This half of a drone's arm hinge holds the outer arm tube (30 mm outside, 26 inside), folds 135° sideways, and must lock itself against the fixed half when swung out. From the tube's axis and the plane where the halves meet, the fixed half has an upright 5 mm pivot pin in that plane, 24.5 mm to one side, in a knuckle of 6 mm radius, 23.7 mm high, with 1 mm washers; its face is 38 mm high. On the other side a sprung 6 mm latch pin with a 5° taper lies level, 6 mm behind the plane, its tip 10.5 mm from the axis when locked and drawing back 5.5 mm from there; with the arm folded, the tip rests 9.5 mm from the axis; the pocket round it is 14.6 mm high, reaches 16.2 mm from the axis, and opens into a 24 mm bore. Leads cross in a 14 mm bush, 6 mm toward the pivot, and a rotor 293 mm out lifts with 118 N.

Thrust puts 118 N x 0.293 m = 35 N m through the joint, so a flange as high as the fixed half's, 38 mm, meets it face to face. The piece is milled from 6061-T6. Two 6 mm ears, 26 mm apart, take the knuckle and its washers with 0.3 mm of play, and are reamed in line.

The lock is a hooked tongue, 10 mm high. It is drawn round the pivot, between radii of 32.7 and 40 mm, so it enters the pocket on its own arc. Its ramp pushes the latch pin back at less than 30°, until the pin drops into a 6.5 mm eye. The eye leans 5°, so its far wall lies along the pin's taper and the pin wedges the flanges together.

The tube sits 37 mm deep in a 30.15 mm socket. Epoxy fills the play, a slit with an M3 pinch screw closes the sleeve, and rivets secure it. Shallow grooves run across the flange's top and bottom.

CAD program (build123d, mm):

```python
"""Outer hinge."""

from functools import cache
from math import cos, radians, sin, sqrt, tan
from build123d import *

CLEAR = {2.5: 2.9, 3: 3.4, 4: 4.5}
SLIP = 0.15  # play of a drawn or ground tube in its socket
TUBE_D = 30
SLEEVE_D = 34
SPOT = 0.3
SPOT_D = 7
RIVET_IN = 19
POP_HOLE = 3.3
LUG, LUG_OUT, LUG_W, LUG_R, PINCH_AT = 8, 23.6, 10, 2.5, 20.4
SLIT, SLIT_SAW, SLIT_AT, SLIT_IN = 1, 40, 32, 2  # the slit's width, and the diameter and last place of its saw
OUTER_MOUTH, OUTER_SEAT, OUTER_FLANGE = 43, 6, 7
FLANGE_H = 38
FLANGE_SIDE = -26
PIVOT_Y = 24.5
PIVOT_D = 5
KNUCKLE_R = 6
EAR_R = 5
EAR_T = 6
FLUTE_Y = -4.5
FLUTE_L = 38
FLUTE_DEPTH = 1.5
OUTER_FLUTE = 3
HARNESS_Y = 6
HARNESS_HOLE = 14
TONGUE_H, TONGUE_IN, TONGUE_OUT, TONGUE_NOSE, TONGUE_ROOT = 10, 32.7, 40, 1, 3.2
RAMP_TOP, RAMP_FOOT = 15.5, 41
LATCH_X = -6
LATCH_TIP = -10.5
LATCH_D = 6
LATCH_PLAY = 0.04
LATCH_TAPER = 5
LATCH_NOSE = 5.5
LATCH_EYE = 6.5
X, Y, Z = Vector(1, 0, 0), Vector(0, 1, 0), Vector(0, 0, 1)
LOW = (Align.CENTER, Align.CENTER, Align.MIN)
CUT = Mode.SUBTRACT
SIGNS = (1, -1)


def polar(radius, angle):
    return radius * cos(radians(angle)), radius * sin(radians(angle))


def rod(start, along, d, length, mode=Mode.ADD):
    with Locations(Plane(start, z_dir=along)):
        Cylinder(d / 2, length, align=LOW, mode=mode)


def bore(start, along, d, depth):
    rod(start, along, d, depth, CUT)


def cross_bore(middle, along, d, length):
    bore(Vector(middle) - along * length / 2, along, d, length)


def lead_in(start, along, d, size=0.4):
    with Locations(Plane(start, z_dir=along)):
        Cone(d / 2 + size, d / 2, size, align=LOW, mode=CUT)


def block(xs, ys, zs, mode=Mode.ADD):
    with Locations([(min(xs), min(ys), min(zs))]):
        Box(*(abs(b - a) for a, b in (xs, ys, zs)), align=Align.MIN, mode=mode)


def nearest(sketch, *points):
    return [sketch.vertices().sort_by_distance((*p, 0))[0] for p in points]


def sleeve(mouth, length, seat, head=1):
    """A slit socket for the arm tube. In the plane mouth, z runs into the socket and x toward the pinch lug;
    the screws' heads lie on the side head of y."""
    point = lambda *p: mouth.from_local_coords(p)
    inward, across = mouth.z_dir, mouth.y_dir * head
    rod(mouth.origin, inward, SLEEVE_D, length)
    with BuildSketch(mouth) as lug:
        Circle(SLEEVE_D / 2)
        Rectangle(LUG_OUT, LUG_W, align=(Align.MIN, Align.CENTER))
        fillet(nearest(lug.sketch_local, *[(SLEEVE_D / 2, s * LUG_W / 2) for s in SIGNS]), LUG_R)
    extrude(lug.sketch, LUG, dir=inward)
    bore(mouth.origin, inward, TUBE_D + SLIP, seat)
    lead_in(mouth.origin, inward, TUBE_D + SLIP, 0.5)
    with BuildSketch(Plane(point(SLIT_AT, 0, 0), inward, across)) as slit:
        SlotCenterToCenter(2 * SLIT_IN, SLIT_SAW)
    extrude(slit.sketch, SLIT / 2, both=True, mode=CUT)
    bore(point(PINCH_AT, 0, LUG / 2), across, CLEAR[3], LUG_W)
    bore(point(PINCH_AT, 0, LUG / 2), -across, 3, LUG_W)
    cross_bore(point(0, 0, RIVET_IN), across, POP_HOLE, SLEEVE_D)
    for s in SIGNS:
        bore(point(0, s * (SLEEVE_D / 2 - SPOT), RIVET_IN), mouth.y_dir * s, SPOT_D, 2)


def mouth_plane(x, inward, lug):
    return Plane((x, 0, 0), lug, inward)


OUTER_SLEEVE = mouth_plane(OUTER_MOUTH, -X, -Y)


def flutes(x, width):
    for s in SIGNS:
        with BuildSketch(Plane.XY.offset(s * FLANGE_H / 2)) as flute:
            with Locations((x, FLUTE_Y)):
                SlotOverall(FLUTE_L, width, rotation=90)
        extrude(flute.sketch, -s * FLUTE_DEPTH, mode=CUT)


def round_pivot(radius, angle):
    x, y = polar(radius, -90 - angle)
    return x, PIVOT_Y + y


LATCH_R = (LATCH_D - LATCH_PLAY) / 2
LATCH_TIP_R = LATCH_R - LATCH_NOSE * tan(radians(LATCH_TAPER))
EYE_WAY = Vector(*polar(1, 90 - LATCH_TAPER))  # the eye leans, so that its far wall lies along the pin's taper
EYE_AT = Vector(LATCH_X - LATCH_TIP_R, LATCH_TIP) + Vector(*polar(LATCH_EYE / 2, -LATCH_TAPER))


@cache
def make_outer_hinge():
    half, neck = FLANGE_H / 2, PIVOT_Y - KNUCKLE_R - 0.5
    with BuildPart() as part:
        block((0, OUTER_FLANGE), (FLANGE_SIDE, neck), (-half, half))
        for s in SIGNS:
            with BuildSketch(Plane.XY.offset(s * half)):
                with Locations((0, PIVOT_Y)):
                    Circle(EAR_R)
                with Locations((0, neck)):
                    Rectangle(OUTER_FLANGE, PIVOT_Y + EAR_R - neck, align=Align.MIN)
            extrude(amount=-s * EAR_T)
        fillet([part.edges().filter_by(Axis.X).sort_by_distance((OUTER_FLANGE / 2, neck, s * (half - EAR_T)))[0] for s in SIGNS], 1.6)
        cross_bore((0, PIVOT_Y, 0), Z, PIVOT_D, FLANGE_H)
        lead_in((0, PIVOT_Y, half), -Z, PIVOT_D, 0.3)
        with BuildSketch() as tongue:  # its ramp passes under the resting pin, and lifts it at less than 30 degrees
            foot = TONGUE_IN + TONGUE_NOSE
            with BuildLine():
                crest = RadiusArc(round_pivot(TONGUE_OUT, 0), round_pivot(TONGUE_OUT, RAMP_TOP), TONGUE_OUT)
                ramp = ThreePointArc(crest @ 1, round_pivot(sqrt(TONGUE_OUT * foot), (RAMP_TOP + RAMP_FOOT) / 2), round_pivot(foot, RAMP_FOOT))
                back = RadiusArc(round_pivot(TONGUE_IN, 0), round_pivot(TONGUE_IN, RAMP_FOOT), TONGUE_IN)
                Line(ramp @ 1, back @ 1)
                Polyline(back @ 0, (0, 0), (OUTER_SEAT, 0), crest @ 0 + X * OUTER_SEAT, crest @ 0)
            make_face()
            fillet(nearest(tongue.sketch_local, round_pivot(TONGUE_IN, 0)), TONGUE_ROOT)
        extrude(amount=TONGUE_H / 2, both=True)
        cross_bore(EYE_AT, EYE_WAY, LATCH_EYE, 2 * LATCH_EYE)
        sleeve(OUTER_SLEEVE, OUTER_MOUTH - OUTER_FLANGE, OUTER_MOUTH - OUTER_SEAT)
        bore((0, HARNESS_Y, 0), X, HARNESS_HOLE, OUTER_SEAT)
        flutes(OUTER_FLANGE / 2, OUTER_FLUTE)
    return part.part


result = make_outer_hinge()
```
